The folded fenders over a robot's tracks end in an open, sharp sheet edge. This part closes each end, front and rear, left and right, with one shape. Sizes are in mm from the middle of the fender's top edge.

1. The fender is 130 wide outside and 2 thick: a 98 flat, a 16 × 16 bevel at each side, then vertical sides. These reach 40 below the top on the outer side, and on the inner side 44.5 at the front and 41.5 at the rear. Its bends have an inside radius of 2.5.
2. It has three 3.4 holes for 2.9 × 9.5 tapping screws, 9 back from the edge: one in the middle of the flat, one in the middle of each bevel.
3. The moving tread comes nearest at the front: a circle of 80.5 radius, centred 33 back and 108 below, or 23 and 106.5 with the track fully taken up.
4. From 24 below the top at the front, and from 44 at the rear, the outer side is taken by a rubber edge trim.
5. Loads: brushing against branches and walls, and thrown mud.
6. 200 a year in all.

At 200 a year, an injection mould for a small cover is hard to pay back, so the cap is printed in PA12 powder and dyed black. Printing also allows the tongue and its screw rib in one piece.

The outer body follows the fender's outline, stands 12 mm proud and reaches 20 mm down, at the front 4 mm short of the trim. Its front edge tapers in, so branches slide off. Three grooves cross the face.

Below the cap the sheet's edge stays bare and sharp, for 20 to 25 mm on the inner side of every end and on the outer side at the rear. A longer cap would meet the trim at the front, and one shape has to fit every end. So the fender's designer is asked to round its end edges to 0.5 mm from the cap down, before it is painted.

A tongue 16 mm long goes inside the sheet, with its corners rounded to clear the bends. The room between the fender's sides is 126 mm wide before paint, and a tongue of that width would jam. So tongue and rib stand 0.3 mm clear of the sheet all round, which makes the tongue 125.4 mm wide. Under the flat it is only 3 mm thick, too little for a screw, so a rib 8 mm wide and 11 mm deep takes the middle one. The outer two bite into the tongue's legs, in 2.3 mm holes.

The legs come closest to the tread. A 5 mm bevel on their lower rear corners brings the least gap from 6 to 7 mm.

The model, in CadQuery:

```python
"""Fender cap."""

import math
import cadquery as cq

LEFT, RIGHT = 1, -1
SIDES = (LEFT, RIGHT)
BEND_R = 2.5
TRACK_X = 215
HULL_X = 150
FENDER_T = 2
FENDER_HALF = TRACK_X - HULL_X
FENDER_BEVEL = 16
CAP_L, CAP_DROP, CAP_TONGUE, CAP_RELIEF, CAP_SCREW_BACK, CAP_RIB = 12, 20, 16, 5, 9, (8, 11)
CAP_PLAY = 0.3  # between the sheet and the tongue with its rib


def mirrored(half):
    """An outline from its +x half."""
    return [*half, *((-x, y) for x, y in reversed(half))]


CAP_SCREWS = [
    cq.Plane(
        origin=(side * (FENDER_HALF - FENDER_BEVEL / 2), -abs(side) * FENDER_BEVEL / 2, -CAP_SCREW_BACK),
        xDir=(0, 0, 1),
        normal=(side, 1, 0),
    )
    for side in (*SIDES, 0)
]

half = FENDER_HALF - FENDER_BEVEL
inside = FENDER_T + CAP_PLAY  # from the fender's outer face to the tongue


def cap_outline(inset):
    return mirrored([
        (FENDER_HALF - inset, -CAP_DROP),
        (FENDER_HALF - inset, -FENDER_BEVEL - inset / 2),
        (half - inset / 2, -inset),
    ])


cap = (
    cq.Workplane("XY")
    .polyline(cap_outline(0)).close()
    .workplane(offset=CAP_L - 4)
    .polyline(cap_outline(0)).close()
    .workplane(offset=4)
    .polyline(cap_outline(2.5)).close()
    .loft(ruled=True)
)

for drop in (7, 11.5, 16):  # louvre grooves
    cap = cap.cut(
        cq.Workplane("XY", origin=(0, -drop, CAP_L))
        .rect(2 * (half + drop - 9), 2.5)
        .extrude(-3)
    )

corner = inside * math.tan(math.radians(22.5))
tongue = (
    cq.Workplane("XY")
    .polyline(mirrored([
        (FENDER_HALF - inside, -CAP_DROP),
        (FENDER_HALF - inside, -FENDER_BEVEL - corner),
        (half - corner, -inside),
    ]))
    .close()
    .extrude(-CAP_TONGUE)
    .edges("|Z")
    .filter(lambda e: e.Center().y > 1 - CAP_DROP)
    .fillet(BEND_R + 0.5)
)
tongue = tongue.cut(
    cq.Workplane("XY", origin=(0, -CAP_DROP, 0))
    .rect(2 * (half - 8), 2 * (CAP_DROP - inside - 3))
    .extrude(-CAP_TONGUE)
)
tongue = tongue.union(  # for the middle screw
    cq.Workplane("XY", origin=(0, -inside - CAP_RIB[1] / 2, 0))
    .rect(*CAP_RIB)
    .extrude(-CAP_TONGUE)
)
cap = cap.union(tongue)

# the tongue's legs are cut back from the tread
cap = cap.cut(
    cq.Workplane("YZ", origin=(0, -CAP_DROP, -CAP_TONGUE))
    .polygon(4, 2 * CAP_RELIEF)
    .extrude(FENDER_HALF, both=True)
)

for screw in CAP_SCREWS:
    cap = cap.cut(cq.Workplane(screw).circle(2.3 / 2).extrude(-11))

result = cap
```
